- Trim disc on the outer side of a toy robot's forearm. It covers the hole through which the forearm's screw is driven.
- Datum: the point where the screw hole's axis meets the sloping seat.
- Seat: a flat oval pad, about 15 mm wide and 17 mm along its slope. Its normal leans 27° upward from the hole's axis.
- Hole: 5.09 mm at the datum, narrowing by 0.8° a side. The screw's head lies more than 15 mm down.
- The disc is put on last, along the hole's axis, and is not meant to come off. A child must not be able to pull it out as a small part.
- Indoor use, with drops and sticky hands.
- 400,000 a year; the same disc fits both arms.

The screw hole is already there, so the disc uses it as its socket. A plug on the hole's axis, 4.8 mm across at its tip and 4.6 mm long, widens by the same 0.8° as the hole. That leaves an even gap of about 0.07 mm all round for bonding over the whole length, and no separate fixing is needed.

The disc itself leans 27° to the plug, to lie flat on its seat. Because plug and seat are at an angle, it can't turn once it is home.

At 17 mm across it overhangs the pad's narrow sides by about 0.9 mm and hides their edges. Three steps rise to 3 mm in the middle. The plug is hollow, with a bore of about 3 mm. If the bore stopped 0.6 mm short of the seat, the centre would be solid and about 3.5 mm thick, against 1.4 mm at the outer step, and would be likely to sink in plain view. So the bore runs on to 1.2 mm above the seat, and a groove is cored to the same height round the plug, 8 mm across and in line with it. About 1.8 mm stays under the middle of the face. The middle step is between 1 and about 2.2 mm thick, because the groove leans under it. It is an injection moulding in ABS, which bonds readily. The price of bonding is that the screw can't be reached again without breaking the disc.

The part in CadQuery (millimetres):

```python
"""Forearm disc."""

import math
import cadquery as cq

DRAFT = 1
PLAY = 0.15
WELL_D = 4.6
POST_DRAFT = 0.8
PLUG_L = 5
DISC_TILT = 27
FOREARM_DISC_D = 17
CORE_H = 1.2  # bore and groove end so far above the seat, parallel to it
GROOVE_D = 8  # the groove round the plug; it keeps the centre from sinking


def rod(d, start, end, draft):
    """A post along x, d across at start; it narrows by the draft on its way to end."""
    end_r = d / 2 - (end - start) * math.tan(math.radians(draft))
    return (
        cq.Workplane("XY")
        .polyline([(start, 0), (start, d / 2), (end, end_r), (end, 0)])
        .close()
        .revolve(360, (0, 0, 0), (1, 0, 0))
    )


def pin(d, tip, root, draft=POST_DRAFT):
    """A moulded pin along x with a lead-in, d across at its tip."""
    root_r = d / 2 + (root - tip) * math.tan(math.radians(draft))
    return (
        cq.Workplane("XY")
        .polyline([(tip, 0), (tip, d / 2 - 0.3), (tip + 0.3, d / 2), (root, root_r), (root, 0)])
        .close()
        .revolve(360, (0, 0, 0), (1, 0, 0))
    )


def under(height, depth=30, half=40):
    """The space below a plane that lies so far above the disc's seat."""
    return cq.Workplane(DISC_FACE).workplane(offset=height).rect(2 * half, 2 * half).extrude(-depth)


tilt = math.radians(DISC_TILT)
DISC_FACE = cq.Plane(origin=(0, 0, 0), xDir=(0, 1, 0), normal=(math.cos(tilt), 0, math.sin(tilt)))
DISC_SECTION = cq.Plane(origin=(0, 0, 0), xDir=(0, 1, 0), normal=(math.sin(tilt), 0, -math.cos(tilt)))


def tilted_disc(profile, plug, length):
    """A trim disc on a sloping face, with its plug along x."""
    disc = cq.Workplane(DISC_SECTION).polyline(profile).close().revolve(360, (0, 0, 0), (0, 1, 0))
    return (
        disc
        .cut(rod(GROOVE_D, -2.5, 4, DRAFT).intersect(under(CORE_H)))  # the plug then stands in it
        .union(pin(plug - PLAY, 0.4 - length, 3).intersect(under(CORE_H + 0.3)))
        .cut(rod(plug - 2, 0.4 - length, 3, DRAFT).intersect(under(CORE_H)))
    )


r = FOREARM_DISC_D / 2

result = tilted_disc([(0, 0), (r, 0), (r - 0.8, 1.4), (r - 2.3, 1.4), (r - 2.8, 2.2), (r - 4.3, 2.2), (r - 4.8, 2.9), (0, 3)], WELL_D + 0.36, PLUG_L)
```
